Motors leave us with a bare ground shaft and a sharp key, and both need cover until the customer fits a pulley. Design that cover; we ship 12,000 motors a year.

Distances are forward from the motor's mounting face. The shaft is 35 mm across from 6 mm to its tip at 79 mm. The key is 10 mm wide, runs back 63 mm from the tip, and its top stands 20.5 mm from the shaft's axis. The pilot face begins at 4 mm and a rubber seal at 3.5 mm, and neither must be touched. The cover has to stay on in transport, come off by hand without tools, and leave no mark on the shaft.

Soft LDPE cannot scratch a ground shaft and stretches enough to grip it, and it moulds easily in a 1.15 mm wall. The hollow clears the shaft by about 0.2 mm at the tip and opens with 0.6 degrees of draft, so a plain bore would hold nothing. Three ribs near the closed end, 1 mm wide and 20 mm long, do the gripping: each reaches up to 0.2 mm into the shaft's outline, most at the closed end. They stand clear of the key.

A lug along one side houses the key, with about 0.2 mm free on each flank. The mouth flares to a 57.2 mm rim, which finds the shaft when the cap is pushed on and gives fingers an edge to pull. The rim ends 6.35 mm from the mounting face, short of the seal.

The part in CadQuery (millimetres):

```python
"""Shaft cap."""

import math
import cadquery as cq

TIP_AT = -79
OUTPUT_D = 34.99
CAP_AT, CAP_WALL, CAP_TIP_R, CAP_DRAFT = TIP_AT - 1.3, 1.15, 18.85, 0.6
CAP_CONE_AT, CAP_RIM_AT, CAP_CONE_R, CAP_RIM_R, CAP_LUG_W, CAP_LUG_TOP = -15, -7.5, 27.3, 28.6, 12.7, 26.5
CAP_RIB_W, CAP_RIB_L, CAP_GRIP = 1, 20, 0.2  # three ribs grip the shaft


def lean(height, angle):
    return height * math.tan(math.radians(angle))


def cap_body(inset):
    """The shaft cap's outside (0) or its hollow (the wall); z = 0 is its closed end, the lug lies along +x."""
    cone, rim = CAP_CONE_AT - CAP_AT + 0.6 * inset, CAP_RIM_AT - CAP_AT + 0.6 * inset
    end = TIP_AT - CAP_AT if inset else 0
    mouth = [(CAP_CONE_R - inset, rim + 2), (0, rim + 2)] if inset else [(CAP_RIM_R, rim), (CAP_RIM_R, rim + CAP_WALL), (0, rim + CAP_WALL)]
    body = (
        cq.Workplane("XZ")
        .polyline([
            (0, end),
            (CAP_TIP_R - inset, end),
            (CAP_TIP_R - inset + lean(cone, CAP_DRAFT), cone),
            (CAP_CONE_R - inset - 0.05, rim),
            *mouth,
        ])
        .close()
        .revolve(360, (0, 0, 0), (0, 1, 0))
        .faces("<Z").edges().fillet(0.8)
    )
    length, width = CAP_LUG_TOP - inset, CAP_LUG_W - 2 * inset
    lug = (
        cq.Workplane("XY", origin=(length / 2, 0, end))
        .placeSketch(cq.Sketch().rect(length, width).vertices().fillet(0.9 - inset / 2))
        .extrude(rim - end + (2 if inset else 0), taper=-CAP_DRAFT)
    )
    return body.union(lug)


ribs = (
    cq.Workplane("XY", origin=(0, 0, TIP_AT - CAP_AT))
    .polarArray(OUTPUT_D / 2 - CAP_GRIP, 60, 360, 3)
    .rect(CAP_WALL + CAP_GRIP, CAP_RIB_W, centered=(False, True))
    .extrude(CAP_RIB_L, taper=CAP_DRAFT)
)

# dimple in the closed end, and the gate's pip in it
dimple = (
    cq.Workplane("XZ")
    .polyline([(1, 0), (6, 0), (5.6, 0.2), (1.2, 0.2)])
    .close()
    .revolve(360, (0, 0, 0), (0, 1, 0))
)

result = cap_body(0).cut(cap_body(CAP_WALL)).union(ribs).cut(dimple)
```
